This rod carries the push of an air piston to the customer's tool. All positions are from its rear end, with the piston home. The piston's 10 mm socket covers the first 6 mm, with an O-ring at 3 mm, and an M6 screw enters the end by 9 mm. A 10 mm bush guides the rod from 153 to 165 mm, a rubber seal and wiper follow, and the cylinder's nose ends at 171.5 mm. The rod slides 75.4 mm outward from there. At assembly its rear end is pushed through the seal from the front. The tool fits an M10 x 1.25 male thread with a 5 mm lock nut, and the rod must be held while it is tightened. A stop blow gives 1400 N; a bowed spring rubs on the shaft. Output is 20,000 a year.

The seal, the bush and a rubbing spring all want a hard, smooth surface, so I use C45 bar, turned, ground to 9.94 mm, hard chromed and polished.

The rear end tapers at 20° over 1.2 mm to about 9.1 mm, so it enters the seal and O-ring without cutting them. It is tapped M6, 12 mm deep.

Two flats, 7.9 mm apart and 5.5 mm long, take an 8 mm spanner. They start at 175 mm, 3.5 mm outside the nose, so they never pass the wiper. The threaded end, 22 mm with its relief, brings the rod to 202.5 mm. Its crests are no wider than the shaft.

The weakest place in tension is the 7.7 mm relief behind the thread: 1400 N on 46.6 mm² is 30 MPa, low for C45.

CAD program (CadQuery, mm):

```python
"""Rod."""

import math
import cadquery as cq

BODY_L = 187  # rear face to mounting shoulder
ROD_OUT = 45  # mounting shoulder to rod tip
EDGE = 0.2  # broken edges
LEAD = 0.5
SEAL_LEAD = 20  # degrees, on the ends that pass a seal
DRILL_POINT = 140
REAR_L = 15
SPIGOT_L = 9
ROD_D = 10
ROD_THREAD_L = 22  # tip to shoulder
ROD_GROUND_D = ROD_D - 0.06  # f8 once it is chromed
ROD_CREST_D = ROD_GROUND_D  # the thread is 6g, and no wider than the journal
ROD_CHAMFER = 1
ROD_RELIEF_D, ROD_RELIEF_W = 7.7, 2
ROD_AF, ROD_FLAT_L = 7.9, 5.5  # for an 8 mm spanner
ROD_LEAD = 1.2
SCREW_D = 6
SCREW_PITCH = 1
ROD_TAP_L, ROD_DRILL_L = 12, 15
WEB = 3  # clamped between screw head and rod
PAD_H = 2.5
TIP_Y = BODY_L + ROD_OUT
PISTON_Y = REAR_L + SPIGOT_L + PAD_H
ROD_Y = PISTON_Y + WEB
ROD_L = TIP_Y - ROD_Y
ROD_SHOULDER_Z = ROD_L - ROD_THREAD_L


def slope(length, degrees):
    return length * math.tan(math.radians(degrees))


def half_section(*corners):
    """A half section to revolve about Z, from its corners (diameter, z)."""
    return cq.Workplane("XZ").polyline([(d / 2, z) for d, z in corners]).close()


thread_z = ROD_SHOULDER_Z + ROD_RELIEF_W
rod = half_section(
    (0, 0),
    (ROD_GROUND_D - 2 * slope(ROD_LEAD, SEAL_LEAD), 0),
    (ROD_GROUND_D, ROD_LEAD),
    (ROD_GROUND_D, ROD_SHOULDER_Z - LEAD),
    (ROD_GROUND_D - 2 * LEAD, ROD_SHOULDER_Z),
    (ROD_RELIEF_D, ROD_SHOULDER_Z),
    (ROD_RELIEF_D, thread_z),
    (ROD_CREST_D, thread_z),
    (ROD_CREST_D, ROD_L - ROD_CHAMFER),
    (ROD_CREST_D - 2 * ROD_CHAMFER, ROD_L),
    (0, ROD_L),
).revolve(360, (0, 0, 0), (0, 1, 0))

# Spanner flats
flat_x = (ROD_AF + ROD_D) / 2
flats = (
    cq.Workplane("XY", origin=(0, 0, ROD_SHOULDER_Z - ROD_FLAT_L))
    .pushPoints([(-flat_x, 0), (flat_x, 0)])
    .box(ROD_D, ROD_D, ROD_FLAT_L, centered=(True, True, False))
)
rod = rod.cut(flats)

# Tapped hole for the piston screw
drill_d = SCREW_D - SCREW_PITCH
tapped_hole = half_section(
    (0, 0),
    (SCREW_D + 2 * EDGE, 0),
    (SCREW_D, EDGE),
    (SCREW_D, ROD_TAP_L),
    (drill_d, ROD_TAP_L),
    (drill_d, ROD_DRILL_L),
    (0, ROD_DRILL_L + slope(drill_d / 2, 90 - DRILL_POINT / 2)),
).revolve(360, (0, 0, 0), (0, 1, 0))
rod = rod.cut(tapped_hole)

result = rod
```
